Between a thruster's motor housing and the stub that holds it to an underwater vehicle, a small hollow link is needed, 280 a year. The housing is aluminium with 3.9 mm of wall and an M10 x 1 hole; the link may not stand into its bore, where wires and motor lie. The stub's face is 0.6 mm from the housing, and has an M10 x 1 thread 8 mm deep. A saddle holds the housing, while a spring pulls the stub away from it with 1.4 kN, and at depth the sea adds 3.0 × 380 = 1.1 kN over the stub's sealed 22 mm bore. On some thrusters this pull stands at 30° to the link, which then carries up to 2.5/cos 30° = 2.9 kN along its axis. Five motor and probe wires, 6 mm wide side by side, pass through it, and sea water at 3.0 MPa can reach the gap.

The link has to be thin-walled for the wires yet carry 2.9 kN, in a gap the sea can reach. Stainless 316 does both. It is turned from bar with an M10 x 1 thread over its full length.

A 6.6 mm bore clears the 6 mm row of wires. About 26 mm² is left under the thread's root, so the pull gives 2,900/26 = 112 MPa. The length is 12 mm: 3.9 in the housing, 0.6 across the gap and 7.5 in the stub, half a millimetre short of its thread's end.

There is no room for a hexagon, so a slot 2 mm wide and 2 mm deep in the outer end takes a driver. It disappears inside the stub. The inner end is chamfered to start the thread and ends flush with the housing's bore. Thread sealant closes both threads.

The part in FreeCAD (millimetres):

```python
"""Nipple. Screwed into the housing by its slot; the stub is screwed onto its other half."""

import FreeCAD as App
import Part
from FreeCAD import Vector

NIPPLE_D, NIPPLE_L, NIPPLE_BORE, NIPPLE_SLOT = 10, 12, 6.6, 2  # M10 x 1, set in thread sealant, flush with the bore
NIPPLE_OUTSIDE = [(NIPPLE_D / 2 - 0.6, 0), (NIPPLE_D / 2, 0.6), (NIPPLE_D / 2, NIPPLE_L)]


def section(points):
    """A closed outline in the XZ plane."""
    corners = [Vector(x, 0, z) for x, z in points]
    return Part.Face(Part.makePolygon([*corners, corners[0]]))


nipple = section([*NIPPLE_OUTSIDE, (NIPPLE_BORE / 2, NIPPLE_L), (NIPPLE_BORE / 2, 0)]).revolve(
    Vector(0, 0, 0), Vector(0, 0, 1), 360
)
slot = Part.makeBox(
    NIPPLE_D + 2,
    NIPPLE_SLOT,
    NIPPLE_SLOT,
    Vector(-(NIPPLE_D + 2) / 2, -NIPPLE_SLOT / 2, NIPPLE_L - NIPPLE_SLOT),
)

result = nipple.cut(slot)
Part.show(result)
```
